Two of these carry the pivots on which a slab lifter's air cylinder swings through about 18°, each taking half of 4.7 kN, pushing and pulling. Measured from the pivot axis, the steel mounting plate it is welded to lies 33 mm behind, and that plate has 16 mm screw heads centred 44.5 mm above and below the axis. The eye receives a flanged bush with a body 24.07 mm in diameter and 10 mm long and a rim of 30 mm; the yearly need is 300.

Stress hardly matters here: beside the eye there are 2 × 10 × 10 mm of steel for 2.4 kN, which is 12 MPa. The bush and the weld set the shape.

The plate is 10 mm thick, the length of the bush's body. The head is rounded at 22 mm radius, so the 30 mm rim sits on steel with 7 mm to spare. From there straight sides widen to a 52 mm foot, which gives a long weld at the root, where side forces bend the ear. The foot ends 10.5 mm short of the screw heads and leaves room for the fillet.

I laser cut it from S355. The eye is drilled under size and reamed to 24 mm only after welding, in line with its partner, because welding would pull two finished holes out of line. Both mouths get a 0.5 mm lead-in for the bush.

CAD program (build123d, mm):

```python
"""Trunnion ear."""

from math import radians, sqrt, tan
from build123d import *

Z = Vector(0, 0, 1)
PLATE_T = 10  # the usual steel plate
REAM_SHORT = 0.6  # a reamer stops so far above the drill's cone
BUSH_D = 24
CAP_FACE = -43
EAR_R = 22
EAR_FOOT = 26


def rounded(corners):
    """A polygon; a third number rounds that corner."""
    with BuildSketch() as sketch:
        Polygon(*[c[:2] for c in corners], align=None)
        for x, y, r in (c for c in corners if len(c) == 3):
            fillet(sketch.vertices().sort_by_distance((x, y, 0))[0], r)
    return sketch.sketch


def belt(circles):
    """The taut outline round circles (x, y, r), given anticlockwise; r = 0 is a sharp corner."""
    runs = []
    for (x0, y0, r0), (x1, y1, r1) in zip(circles, circles[1:] + circles[:1]):
        along = Vector(x1 - x0, y1 - y0)
        lean = (r0 - r1) / along.length
        out = along.normalized() * lean + along.normalized().cross(Z) * sqrt(1 - lean ** 2)
        runs.append((Vector(x0, y0) + out * r0, Vector(x1, y1) + out * r1))
    with BuildSketch() as sketch:
        with BuildLine():
            for (start, end), (following, _) in zip(runs, runs[1:] + runs[:1]):
                Line(start, end)
                if (following - end).length > 1e-6:
                    TangentArc(end, following, tangent=end - start)
        make_face()
    return sketch.sketch


def section(points):
    """Half a section (radius, z), to revolve about Z."""
    return Plane.XZ * rounded(points)


def hole(at, along, d, depth, **more):
    return dict(at=tuple(at), along=tuple(along), d=d, depth=depth, **more)


def reamed(at, d):
    """Through the usual plate, with a lead-in at each mouth."""
    return [hole((*at, PLATE_T), -Z, d - 0.25, PLATE_T + 4, ream=d, countersink=d + 1), hole((*at, 0), Z, d - 0.25, 1, countersink=d + 1)]


def drill(holes):
    """Cuts drilled, reamed, tapped and countersunk holes; a depth is that of the full diameter, and the drill's point lies beyond."""
    for h in holes:
        r, depth = h["d"] / 2, h["depth"]
        mouth = [(r, 0)]
        if "ream" in h:
            mouth = [(h["ream"] / 2, 0), (h["ream"] / 2, depth - REAM_SHORT), (r, depth - REAM_SHORT)]
        if "tap" in h:
            mouth = [(h["tap"] / 2, 0), (h["tap"] / 2, h["tap_depth"]), (r, h["tap_depth"])]
        if "countersink" in h:
            mouth = [(h["countersink"] / 2, 0), (mouth[0][0], h["countersink"] / 2 - mouth[0][0]), *mouth[1:]]
        place = Plane(h["at"], z_dir=h["along"]).location
        revolve(place * section([(0, 0), *mouth, (r, depth), (0, depth + r / tan(radians(59)))]), Axis(h["at"], h["along"]), mode=Mode.SUBTRACT)


EAR_HOLES = reamed((0, 0), BUSH_D)
holes = EAR_HOLES

with BuildPart() as ear:
    extrude(belt([(CAP_FACE + PLATE_T, -EAR_FOOT, 0), (0, 0, EAR_R), (CAP_FACE + PLATE_T, EAR_FOOT, 0)]), PLATE_T)
    drill(holes)

result = ear.part
```
